The nose of a racing quadcopter holds a tilting video camera above a headlight. This cover shields both and should make the front easy to recognise. The datum is the floor board's upper face, on the centre plane, in line with the two nose posts.

- The posts' outer faces are 19.5 mm to each side, with an M2 thread 9.3 mm up in each.
- The camera's lens is 14 mm across. Its centre moves from 28 to 30 mm up as it tilts from 0 to 25°, and its view must stay open.
- The headlight is 14.5 mm across, centred 2.5 mm up, with its front 16 mm ahead.
- The floor board's nose ends 13.7 mm ahead. A backing plate lies 2 mm below the board's upper face and must stay clear.
- Propellers leave 76 mm of width between them.
- It goes on from the front, and bears 4 N when the aircraft lies on its back.
- 3,000 a year. The shop's moulds have at most two side slides.

A thin, tough, double-curved shell at this volume is a moulding, and ABS takes the knocks with a 1.5 mm wall. The canopy is 51 mm wide, well inside the propellers. Its crown carries two ears that mark the front. Between them the wall thins to about 1.1 mm. That still bears the 4 N: even a flat strip 10 mm wide, with the load in the middle of the 36 mm between the ears, would see 18 N/mm², against about 40 for ABS.

The mould opens forward, the way the canopy goes on. Its halves then form the camera's window and the headlight's arch without slides. The window is 18.6 x 25.2 mm, which leaves 2.3 mm beside the lens and covers its travel in height. Its rim is bevelled. The arch widens toward the front for draft. The hem drops 1.4° toward the nose for the same reason, and stays above the backing plate. The skirt flares, so that the hem reaches 10% further forward than the shoulder. At 8% the shell would have no sure gap at the corners of the floor board's nose: 0.05 mm at 11 mm to the side, and less or none at 10 mm, so it could jam there. The 10% sets the skirt 0.6 mm further forward at these corners. That leaves about 0.5 mm at the tightest point, room for the tolerances of moulding and routing, about 0.2 mm each.

Inside, two pads bear on the posts, so the screws don't pull the shell inward. Each screw sits at the bottom of a dish, 5 mm across its floor and about 7.5 mm at its mouth, with 2.1 mm of plastic under the head. These two dishes use the two slides.

CAD program (CadQuery, mm):

```python
"""Canopy. The nose points to -y, and the brief's datum lies at y = -97, z = 10.5."""

import math
import cadquery as cq

PLATE_T = 1.6
MAIN_T = 2
FLOOR_Z = 10.5
MAIN_Z = FLOOR_Z - MAIN_T
BOTTOM_Z = MAIN_Z - PLATE_T
CLEAR_M2 = 2.2
BAR = 6  # square bar of the posts
CANOPY_WALL, SHOULDER_Z, CANOPY_FLARE, CANOPY_RIM = 1.5, 38, 1.1, 0.8  # the hem reaches 10% further forward than the shoulder, to clear the floor board's nose
CANOPY_DOME = [(-72, 25.6, (23.6, 52), (18.2, 63), (15.6, 60.2), 62.4), (-82, 25.4, (22.9, 50.8), (17.2, 60.2), (14.8, 57.9), 60.2), (-90, 24.9, (21.8, 49.2), (16, 56.8), (13.9, 55.3), 57.6),
               (-97, 23.4, (20, 47.2), (14.5, 52.5), (12.7, 52), 54.3), (-102, 20.8, (17.6, 45), (13, 48.4), (11.4, 48.8), 51.1), (-106, 16.9, (14.4, 43), (11, 45), (9.6, 45.6), 47.6),
               (-109, 11.8, (10.2, 41.2), (7.6, 42.5), (6.5, 42.9), 44), (-110.8, 4.5, (3.9, 39.4), (3, 40), (2.4, 40.2), 40.6)]
CANOPY_EDGE = [(-74.3, 63.3), (-78.5, 58.3), (-82, 53.5), (-84, 48.8), (-85.8, 45.2), (-88.2, 41.8), (-90, 35), (-89.6, 28), (-86.8, 18), (-83, 9.4)]  # rear edge, (y, z)
CANOPY_CHIN = (-116, 8.6)  # the hem falls toward the nose, for draft
WINDOW_Z, WINDOW, WINDOW_YS = 36.3, (18.6, 25.2, 7.4), (-116, -100)  # width, height, corner; where its cut begins and ends
CANOPY_SCREW_Z, CANOPY_SEAT_X, CANOPY_RECESS = 19.8, 21.6, (5, 11, 5)  # the cone that cuts the dish and runs out past the shell: across the dish's floor, across its outer end, and its length
POST_X, POST_Y = 16.5, -97
LAMP_Z = 13
BEZEL_D = 14.5
SIDES = (1, -1)


def canopy_inside(x, y, z):
    """Where a point of the canopy's outside lies on its inside."""
    (back, width, *_, crown), nose = CANOPY_DOME[0], CANOPY_DOME[-1][0]
    return (x * (1 - CANOPY_WALL / width), back + (y - back) * (1 - CANOPY_WALL / (back - nose)), SHOULDER_Z + (z - SHOULDER_Z) * (1 - CANOPY_WALL / (crown - SHOULDER_Z)))


def canopy_body(inside):
    """The dome with its ears, and the skirt under it: the outside, or the room within."""
    at = canopy_inside if inside else lambda *point: point
    sections, up = [], cq.Vector(0, 0, 1)
    for y, half, cheek, crest, root, crown in CANOPY_DOME:
        left, right = ([cq.Vector(at(s * x, y, z)) for x, z in ((half, SHOULDER_Z), cheek, crest, root)] for s in SIDES)
        top = cq.Vector(at(0, y, crown))
        if inside:
            edges = [cq.Edge.makeSpline([left[0], left[1], left[3], top, right[3], right[1], right[0]], tangents=[up, up * -1], scale=False)]
        else:
            cheeks = [cq.Edge.makeSpline(side[:3], tangents=[up, (side[2] - side[1]).normalized()], scale=False) for side in (left, right)]
            edges = [cheeks[0], cq.Edge.makeLine(left[2], left[3]), cq.Edge.makeThreePointArc(left[3], top, right[3]), cq.Edge.makeLine(right[3], right[2]), cheeks[1]]
        sections.append(cq.Wire.assembleEdges([*edges, cq.Edge.makeLine(right[0], left[0])]))
    dome, back = cq.Solid.makeLoft(sections), CANOPY_DOME[0][0]
    shoulder = cq.Workplane(obj=dome).faces("<Z").val().outerWire()
    hem = shoulder.transformGeometry(cq.Matrix([[1, 0, 0, 0], [0, CANOPY_FLARE, 0, back * (1 - CANOPY_FLARE)], [0, 0, 1, BOTTOM_Z - SHOULDER_Z], [0, 0, 0, 1]]))
    return cq.Solid.makeLoft([hem, shoulder], True).fuse(dome)


def canopy_behind():
    """All that lies behind the canopy's rear edge and under its hem, which falls to the chin."""
    rest = [CANOPY_CHIN, (-160, CANOPY_CHIN[1] - 4), (-160, -30), (-30, -30), (-30, 100), (-60, 100)]
    return cq.Workplane("YZ", origin=(-60, 0, 0)).spline(CANOPY_EDGE).polyline(rest, includeCurrent=True).close().extrude(120)


def canopy_pads():
    """Seats inside the canopy that lie against the nose posts."""
    pads = []
    for s in SIDES:
        face = POST_X + BAR / 2
        plan = [(face - 0.05, POST_Y - 7.5), (face + 0.04, POST_Y + 4.2), (face + 3.9, POST_Y + 4), (face + 2.9, POST_Y - 1), (face + 0.9, POST_Y - 5)]  # the last three corners lie within the wall
        rims = [cq.Wire.makePolygon([cq.Vector(s * (x + 0.04), y, CANOPY_SCREW_Z + up * (4.2 + (POST_Y - y) * 0.02)) for x, y in plan], close=True) for up in SIDES]
        pads.append(cq.Solid.makeLoft(rims, True))
    return pads


def canopy_screw_holes(s):
    """Recess and hole of the screw on one side."""
    out = cq.Vector(s, 0, 0)
    recess = cq.Solid.makeCone(CANOPY_RECESS[0] / 2, CANOPY_RECESS[1] / 2, CANOPY_RECESS[2], cq.Vector(s * CANOPY_SEAT_X, POST_Y, CANOPY_SCREW_Z), out)
    hole = cq.Solid.makeCylinder(CLEAR_M2 / 2, 3, cq.Vector(s * (CANOPY_SEAT_X - 2.5), POST_Y, CANOPY_SCREW_Z), out)
    return recess.fuse(hole)


def window_rim(outside, grow, y=None, sunk=0, count=24):
    """The window's outline, grown all round: upright at y, or else following the canopy's face, sunk behind it."""
    width, height, corner = WINDOW
    x, z, r = width / 2 + grow, height / 2 + grow, corner + grow
    half = (
        cq.Workplane("XY")
        .moveTo(0, -z)
        .lineTo(x - r, -z)
        .tangentArcPoint((r, r))
        .lineTo(x, z - r)
        .tangentArcPoint((-r, r))
        .lineTo(0, z)
        .wire()
        .val()
    )
    points = []
    for p in half.positions([k / count for k in range(count + 1)]):
        at_y = y
        if at_y is None:
            sight = cq.Edge.makeLine(cq.Vector(p.x, WINDOW_YS[0], WINDOW_Z + p.y), cq.Vector(p.x, WINDOW_YS[1], WINDOW_Z + p.y))
            at_y = min(hit.Y for hit in sight.intersect(outside).Vertices()) + sunk
        points.append((p.x, at_y, WINDOW_Z + p.y))
    return cq.Wire.assembleEdges([cq.Edge.makeSpline([cq.Vector(s * px, py, pz) for px, py, pz in points[::s]], parameters=list(range(count + 1))) for s in SIDES])


def canopy_front():
    """The outside, with the camera's window, whose rim is bevelled, and the rounded arch over the headlight."""
    outside = canopy_body(False)
    window = [
        window_rim(outside, 1.6 * CANOPY_RIM, WINDOW_YS[0]),
        window_rim(outside, 1.4 * CANOPY_RIM, sunk=-0.4 * CANOPY_RIM),
        window_rim(outside, 0, sunk=CANOPY_RIM),
        window_rim(outside, -1, WINDOW_YS[1]),
    ]
    arch = []
    for y, play in ((WINDOW_YS[0], 1.5), (WINDOW_YS[1] - 4, 0.2)):
        radius = BEZEL_D / 2 + play
        x, z = radius * math.cos(math.radians(10)), radius * math.sin(math.radians(10))
        arch.append(
            cq.Workplane("XZ", origin=(0, y, LAMP_Z))
            .moveTo(x, z)
            .threePointArc((0, radius), (-x, z))
            .lineTo(-radius - 1.8, BOTTOM_Z - LAMP_Z)
            .lineTo(radius + 1.8, BOTTOM_Z - LAMP_Z)
            .close()
            .val()
        )
    arch_top = LAMP_Z + BEZEL_D / 2 + 1.5
    return (
        cq.Workplane(obj=outside)
        .cut(cq.Solid.makeLoft(arch, True))
        .edges()
        .filter(lambda edge: BOTTOM_Z + 1 < edge.Center().z < arch_top and edge.Center().y < WINDOW_YS[0] + 5)
        .fillet(CANOPY_RIM)
        .cut(cq.Solid.makeLoft(window, True))
    )


canopy = canopy_front().cut(cq.Workplane(obj=canopy_body(True))).cut(canopy_behind())
for pad in canopy_pads():
    canopy = canopy.union(cq.Workplane(obj=pad))
for s in SIDES:
    canopy = canopy.cut(cq.Workplane(obj=canopy_screw_holes(s)))

result = canopy
```
